This plate closes the drive end of a belt slide's aluminium base, 178 mm wide and 70 mm high, and carries the pulley housing outside and two buffers and a metal stop inside; 600 are needed a year. Measured from the centre line and the underside, the base offers M6 threads at ±82/57 and ±53/8.5 and 5 mm dowels at ±53/38, the housing has M6 threads at -24 and +12, at heights 35 and 103, and dowels at -6/27 and -6/111, the buffers have M6 studs 10 mm long at ±53/88, and the stop takes M5 screws at ±27/83. A 30 mm belt passes through to a housing pocket 52 mm high, centred at 69, whose side lid reaches up to 125; the belt pulls the housing against the plate with 3,100 N, and a crash pushes the buffers outward with 6,200 N.

Everything at this end hangs on one plate, so it is milled from 6061-T6, which needs no tool and holds the dowel positions. It is 20 mm thick. The blind holes for buffers and stop run about 14.5 mm deep and stay closed on the outside, and 13 mm remains under the counterbored screw heads.

The belt pull presses the plate onto the base. The crash is the harder case: about the lower edge, 6,200 N x 88 / 57 puts some 4.8 kN on each upper M6 screw.

The window is 35 x 52 mm, with 2.5 mm beside the belt on each side, and its height meets the housing's pocket without a step. Base screws enter from outside and housing screws from inside, so the housing can be fitted on the bench. The plate is 127 mm high, to back the whole lid, and its upper corners are cut off.

The part in CadQuery (millimetres):

```python
"""Drive plate."""

import cadquery as cq

BOTH = (-1, 1)
EDGE = 0.5  # chamfer on the outlines of milled pieces
LEAD_IN = 0.4  # chamfer at seats and dowel holes
PITCH = {3: 0.5, 4: 0.7, 5: 0.8, 6: 1.0}  # ISO metric coarse threads
CLEAR = {3: 3.4, 4: 4.5, 5: 5.5, 6: 6.6}
COUNTERBORE = {5: 10, 6: 11}
RUN_OUT = 3  # pitches of core hole under a blind thread
DOWEL_D = 5
DOWEL_SLIP_D = 5.02
DOWEL_DEPTH, DOWEL_PILOT_D, DOWEL_PILOT_DEPTH = 7, 4.8, 8.5
WIDTH = 178
HALF = WIDTH / 2
PORT_HIGH, PORT_LOW = (82, 57), (53, 8.5)
PORTS = [(s * y, z) for y, z in (PORT_HIGH, PORT_LOW) for s in BOTH]
SEAT_Z = 44
SEAT_T = 12
RAIL_Y = 53
BASE_DOWELS = [(s * RAIL_Y, SEAT_Z - SEAT_T / 2) for s in BOTH]
DRIVE_PLATE_T, DRIVE_PLATE_H, DRIVE_PLATE_SIDE_H, DRIVE_PLATE_TOP_W = 20, 127, 107, 120
PLATE_CBORE_DEPTH = 7
WINDOW_W, WINDOW_H, WINDOW_R = 35, 52, 5.5
AXIS_Z = 69
BOX_NEAR_Y = -33
BOX_FAR_Y = 21
BOX_RIM_Z = 42
BOX_MIDDLE_Y = (BOX_NEAR_Y + BOX_FAR_Y) / 2
BOX_SCREWS = [(BOX_MIDDLE_Y + a * 18, b * 34) for a in BOTH for b in BOTH]
BOX_DOWELS = [(BOX_MIDDLE_Y, s * BOX_RIM_Z) for s in BOTH]
BUFFER_THREAD = 11.5
BUFFER_Z = 88
BUFFERS = [(s * RAIL_Y, BUFFER_Z) for s in BOTH]
ARCH_THREAD = 12
ARCH_SCREWS = [(s * 27, 83) for s in BOTH]
FRONT = cq.Workplane("YZ", origin=(DRIVE_PLATE_T, 0, 0))
BACK = cq.Workplane(cq.Plane(origin=(0, 0, 0), xDir=(0, -1, 0), normal=(-1, 0, 0)))


def mirrored(half):
    """The whole outline of a section from the corners of its +Y half, which run from the centre line round to it."""
    return half + [(-y, z) for y, z in reversed(half) if y]


def tap_blind(part, places, d, depth):
    part = part.pushPoints(places).hole(d - PITCH[d], depth + RUN_OUT * PITCH[d])
    return part.pushPoints(places).hole(d, depth)


def ream_blind(part, places, d):
    part = part.pushPoints(places).hole(DOWEL_PILOT_D, DOWEL_PILOT_DEPTH)
    return part.pushPoints(places).cskHole(d, DOWEL_D + 2 * LEAD_IN, 90, DOWEL_DEPTH)


DRIVE_PLATE_OUTLINE = mirrored([(HALF, 0), (HALF, DRIVE_PLATE_SIDE_H), (DRIVE_PLATE_TOP_W / 2, DRIVE_PLATE_H)])


def inside(spots):
    """Places on the back face, whose x axis runs along -Y."""
    return [(-y, z) for y, z in spots]


window = (
    cq.Workplane("YZ", origin=(0, 0, AXIS_Z))
    .rect(WINDOW_W, WINDOW_H)
    .extrude(DRIVE_PLATE_T)
    .edges("|X")
    .fillet(WINDOW_R)
)

plate = (
    cq.Workplane("YZ")
    .polyline(DRIVE_PLATE_OUTLINE)
    .close()
    .extrude(DRIVE_PLATE_T)
    .faces("<X or >X")
    .edges()
    .chamfer(EDGE)
    .cut(window)
)

plate = (
    plate.copyWorkplane(FRONT)
    .pushPoints(PORTS)
    .cskHole(COUNTERBORE[6], COUNTERBORE[6] + 2 * LEAD_IN, 90, PLATE_CBORE_DEPTH)
    .pushPoints(PORTS)
    .hole(CLEAR[6])
)
plate = ream_blind(plate, [(y, AXIS_Z + z) for y, z in BOX_DOWELS], DOWEL_SLIP_D)

plate = (
    plate.copyWorkplane(BACK)
    .pushPoints(inside([(y, AXIS_Z + z) for y, z in BOX_SCREWS]))
    .cboreHole(CLEAR[6], COUNTERBORE[6], PLATE_CBORE_DEPTH)
)
plate = tap_blind(plate, inside(ARCH_SCREWS), 5, ARCH_THREAD)
plate = tap_blind(plate, inside(BUFFERS), 6, BUFFER_THREAD)
plate = ream_blind(plate, inside(BASE_DOWELS), DOWEL_SLIP_D)

result = plate
```
